At the top of a gripper's gear case, between the fingers, something has to close the case and hold the upper end of the drive screw. When the gripper squeezes, the screw pushes upward with 1,040 N.

Take the screw's axis and the plane z = 0, 3 mm above the gripper's mounting face, as datums.
- Two side plates, 7 mm thick, stand 15 mm apart and end at z = 87. Each has two 4 mm pin holes, 5 deep, at x = ±10.5, z = 81.5.
- The case's end walls leave 30.2 mm in x.
- A thrust bearing, Ø12 × 4.5, starts at z = 76. Above it the screw has a Ø5 journal that ends at z = 84 and runs in a bush, Ø7 × 4.
- The drive nut rises to z = 75.3 and must stop there: this is the gripper's zero.

Chips and coolant mist fall on it. 4,000 a year.

The thrust has to reach the side plates, and I let two cross pins carry it. In double shear they see 1,040 N / (4 × 12.6 mm²) = 21 MPa. That is little for steel. On the block they press with 1,040 N / (2 × 4 mm × 15 mm) = 9 MPa, so 6061 is enough for it. It is milled from bar.

Its body is 30 × 15 mm and fills the space between plates and end walls. Above z = 87.1 it widens to 22 mm and covers part of the plates' top edges, so chips don't fall straight into the seams there. The seams at the two end walls, 0.1 mm wide, stay open upward: they keep out all but the finest chips, but not coolant. The top, at 89.5, has a shallow V.

From below, a Ø12.1 bore ends at z = 80.5, where the bearing pushes. A Ø7 bore for the bush follows, up to 84.5. It stays blind, with over 3 mm of roof, so no coolant runs down the screw.

The underside lies at z = 75.3 and is milled flat, because the nut finds its zero on it.

The part in build123d (millimetres):

```python
"""Palm. It shuts the gear case and takes the grip's thrust. Its underside is the nut's open stop, on which the gripper finds its zero."""

from math import pi, radians
from build123d import *

SLIP = 0.05
PIN_FIT = 0.02
BASE_H = 36
CHEEK_GAP = 15
CHEEK_T = 7
SEAM = 0.1
CHEEK_OUTLINE = ((36.5, BASE_H), (36.5, 41), (44, 55.5), (22, 87))
PALM_W, PALM_TOP, PALM_VEE = 30, 89.5, (16, 1.8)
PALM_PIN = (10.5, 81.5)
CRANK_PIVOT = Vector(30.6, 54.5)
OVERTRAVEL = 1
SMALL_PIN_D = 4
TIP_W = 22
TEETH = 40
SECTOR_TEETH = 7
NUT_L = 22
THRUST_BEARING = (6, 12, 4.5)
BUSH_D = 7
SHORT_BUSH = 4
RACK_TRAVEL = radians(TEETH / 2)  # mm for a degree of the cranks
NUT_Z = CRANK_PIVOT.Y + pi * (SECTOR_TEETH - 1) / 2
PALM_Z = NUT_Z + NUT_L / 2 + OVERTRAVEL * RACK_TRAVEL
THRUST_Z = round(PALM_Z + 1)
UP = (Align.CENTER, Align.CENTER, Align.MIN)
DOWN = (Align.CENTER, Align.CENTER, Align.MAX)
CUT = Mode.SUBTRACT
UPRIGHT = Rot(90, 0, 0)  # sets the pin holes out in x and z, and runs them along y
THRUST_SEAT = THRUST_BEARING[1] + 2 * SLIP


def both_sides(*points):
    return [(side * x, y) for x, y, *_ in points for side in (1, -1)]


def palm_outline():
    wide, deep = PALM_VEE
    half = [(PALM_W / 2, PALM_Z), (PALM_W / 2, PALM_TOP), (wide / 2, PALM_TOP)]
    with BuildSketch(Plane.XZ) as outline:
        Polygon(*half, (0, PALM_TOP - deep), *[(-x, z) for x, z in reversed(half)], align=None)
        fillet(outline.vertices().filter_by_position(Axis.X, -1, 1), 8)
    return outline.sketch


with BuildPart() as palm:
    extrude(palm_outline(), TIP_W / 2, both=True)
    with Locations(*[(0, side * (CHEEK_GAP + CHEEK_T) / 2, CHEEK_OUTLINE[-1][1] + SEAM) for side in (1, -1)]):
        Box(PALM_W, CHEEK_T, PALM_W, align=DOWN, mode=CUT)
    with Locations(UPRIGHT), Locations(*both_sides(PALM_PIN)):
        Hole((SMALL_PIN_D - PIN_FIT) / 2)
    with Locations((0, 0, THRUST_Z + THRUST_BEARING[2])):  # seats of the thrust bearing and the screw's bush
        Cylinder(THRUST_SEAT / 2, 2 * THRUST_BEARING[2], align=DOWN, mode=CUT)
        Cylinder(BUSH_D / 2, SHORT_BUSH, align=UP, mode=CUT)

result = palm.part
```
